Fast shaft of a robot joint, up to 4,800 rpm and 1.7 N m. Datum: rear face of the reducer cam's hub z = 0.

In order along it:
- cam hub, bore 15 H7, z = -7 to 0, which must never slip
- lip seal for 17 mm, z = 0.6 to 3.6
- bearing 17 x 26 x 5, from z = 4.6
- magnet rotor, bore 40, 22 long, from z = 12.6, bonded
- a second such bearing, from z = 35.6, with a 0.3 mm shim before it
- brake disc, bore 16 with flats 14.6 apart, z = 43.6 to 45.6
- encoder hub: M14 x 0.5, 14.4 mm pilot, seat at z = 47.1, no longer than z = 54.1

A slowly turning 10 mm tube runs through the middle, guided by a 10 x 12 x 6 mm bush. The cam's side is greased. 300 a year.

The tube's bush fixes the bore at 12 mm. Under the 15 mm cam hub that leaves a wall of 1.5 mm, too thin for a key. The cam is pressed on instead: the seat is ground to 15.04 mm, which should hold well over 1.7 N m. A wall that thin under a press fit calls for 42CrMo4.

I turn it in two set-ups, then grind both 17 mm journals and the cam's seat in one, so that motor and reducer run on one axis.

The middle is 40 mm across to fill the rotor, with a 43 mm shoulder that sets its place. Small 19.4 mm collars on either side bear only on the bearings' inner rings, at the rear through the shim.

Behind the rear journal come two flats for the brake disc, a pilot 2 mm long, and the fine thread with a relief groove. The encoder hub thus centres on the pilot and not on its thread.

The model, in build123d:

```python
"""Large rotor shaft. Carries, from the front: wave generator, seal, bearing, rotor, bearing, brake disc and the encoder ring's hub.

The model's z = 0 is the output end of the joint; the brief's datum, the rear face of the cam's hub, lies at z = 44.9."""

from math import acos, sin, tan
from types import SimpleNamespace
from build123d import *

LEAD_IN = 0.5
SIDES = (1, -1)
SEAT_WALL = 2.5
SEAT_PLAY = 0.12
BARREL_WALL = 2.5
CUP_Z = 17.5
REAR_PLATE_T = 4
SHAFT_BORE = 12
CAM_BORE = 15
CAM_HUB = 7
BRAKE_BORE = 16
BRAKE_FLATS = 14.6
CAM_SEAT = CAM_BORE + 0.04  # a drive fit in the wave generator's H7 bore, which carries the torque of motor and brake
ROTOR_BEARING, SHIM_T = (17, 26, 5), 0.3  # 6803
SHAFT_SEAL = (17, 23, 3)
BRAKE_T = 10
BRAKE_FOOT = 1.5
PILLAR_L = 15
MOTOR_HUB_M = 14
RELIEF = (0.35, 1.5)
HUB_NOSE, HUB_PILOT, HUB_WEB = 5.5, (14.4, 2), 1.5
RING_T = 4


def joint_size(**sizes):
    """One size of joint. z runs from its output end toward its rear."""
    s = SimpleNamespace(**sizes)
    s.r = s.d / 2
    s.bore = s.d - 2 * BARREL_WALL
    s.spline_z = CUP_Z + s.cup_l
    s.plate_z = s.spline_z + s.spline_w
    s.bearing_z = s.plate_z + s.floor + 0.5 - ROTOR_BEARING[2]
    s.seal_z = s.bearing_z - 1 - SHAFT_SEAL[2]
    s.hub_z = s.seal_z - 0.6
    s.cam_z = s.hub_z - CAM_HUB
    s.stack_z = s.plate_z + s.floor + 0.5 + s.winding
    s.rear_z = s.stack_z + s.stack + s.winding + 0.5
    s.brake_z = s.rear_z + REAR_PLATE_T
    s.encoder_z = s.brake_z + BRAKE_T + 0.5
    s.board_z = s.brake_z + BRAKE_FOOT + PILLAR_L
    s.end = s.length - RING_T - 1
    s.ring_r = s.r - 4.4
    s.ear_r = (s.stator + s.bore) / 4
    s.groove_r = s.stator / 2 + 1.5
    s.sleeve_d = s.d - 2 * SEAT_WALL - SEAT_PLAY
    return s


LARGE = joint_size(name="Large", d=90, length=114, axis_z=61, port=56, socket=81, deep=11, socket_m=4, pin=(5, 12), web=9,
                   retainer=86, retainer_pcd=78, retainer_screws=12, roller=(45, 70, 56), seal=(50, 58), teeth_d=63.5, cup_l=24, boss=40, boss_bore=20, boss_pcd=30, boss_screws=8, boss_m=6, boss_pin_pcd=34,
                   spline=85, spline_w=10, spline_pcd=75, spline_holes=16, spline_m=4, spline_screw=20, tie_pcd=75, tie_screw=55, floor=2.5, nose=30,
                   stator=69, stack=18, gap_d=51, rotor_bore=40, winding=5, ratio=160, rated=125, peak=185)


def outline(plane, *points):
    """A closed sketch through points (u, v), or (u, v, radius) for a rounded corner."""
    corners = []
    for k, point in enumerate(points):
        here = Vector(point[:2])
        if len(point) == 2 or not point[2]:
            corners.append([here])
            continue
        a, b = ((Vector(points[j % len(points)][:2]) - here).normalized() for j in (k - 1, k + 1))
        half, r = acos(a.dot(b)) / 2, point[2]
        corners.append([here + a * (r / tan(half)), here + (a + b).normalized() * (r / sin(half) - r), here + b * (r / tan(half))])
    with BuildSketch(plane) as sketch:
        with BuildLine():
            for corner, following in zip(corners, corners[1:] + corners[:1]):
                if len(corner) == 3:
                    ThreePointArc(*corner)
                if (corner[-1] - following[0]).length > 1e-6:
                    Line(corner[-1], following[0])
        make_face()
    return sketch.sketch


def profile(*points):
    """Half section of a turned piece through points (r, z), or (r, z, chamfer)."""
    corners = []
    for k, point in enumerate(points):
        here = Vector(point[:2])
        if len(point) == 2:
            corners.append(point)
        else:
            corners += [tuple(here + (Vector(points[j % len(points)][:2]) - here).normalized() * point[2])[:2] for j in (k - 1, k + 1)]
    return outline(Plane.XZ, *corners)


def block(xs, ys, zs, mode=Mode.ADD):
    with Locations((sum(xs) / 2, sum(ys) / 2, sum(zs) / 2)):
        Box(*(abs(b - a) for a, b in (xs, ys, zs)), mode=mode)


def rear_shoulder_z(s):
    return s.brake_z - 1.5 - SHIM_T - ROTOR_BEARING[2]


def threaded_end(m, shoulder, end):
    """A relief and a fine thread from a shoulder to the end of a shaft, as (r, z)."""
    deep, wide = RELIEF
    return (m / 2 - deep, shoulder), (m / 2 - deep, shoulder + wide), (m / 2, shoulder + wide), (m / 2, end, deep)


s = LARGE

j, collar, seat = ROTOR_BEARING[0] / 2 + 0.005, 9.7, s.rotor_bore / 2 - 0.015
front, rotor, rear, end = s.bearing_z + ROTOR_BEARING[2], s.stack_z - 2, rear_shoulder_z(s), s.encoder_z + HUB_WEB
pilot, hub = HUB_PILOT[0] / 2 - 0.015, s.encoder_z - HUB_NOSE
with BuildPart() as shaft:
    revolve(profile((SHAFT_BORE / 2, s.cam_z, 0.3), (CAM_SEAT / 2, s.cam_z, LEAD_IN), (CAM_SEAT / 2, s.hub_z), (j, s.hub_z, 0.3), (j, front), (collar, front), (collar, front + 0.8),
                    (seat + 1.5, front + 0.8), (seat + 1.5, rotor), (seat, rotor), (seat, rear - 1, LEAD_IN), (collar, rear - 1), (collar, rear), (j, rear), (j, s.brake_z - 1, 0.3),
                    (BRAKE_BORE / 2 - 0.03, s.brake_z - 1), (BRAKE_BORE / 2 - 0.03, hub), (pilot, hub), (pilot, hub + HUB_PILOT[1]),
                    *threaded_end(MOTOR_HUB_M, hub + HUB_PILOT[1], end), (SHAFT_BORE / 2, end, 0.3)), Axis.Z)
    for i in SIDES:
        block((i * BRAKE_FLATS / 2, i * BRAKE_BORE), (-8, 8), (s.brake_z + 0.5, hub), Mode.SUBTRACT)

result = shaft.part
```
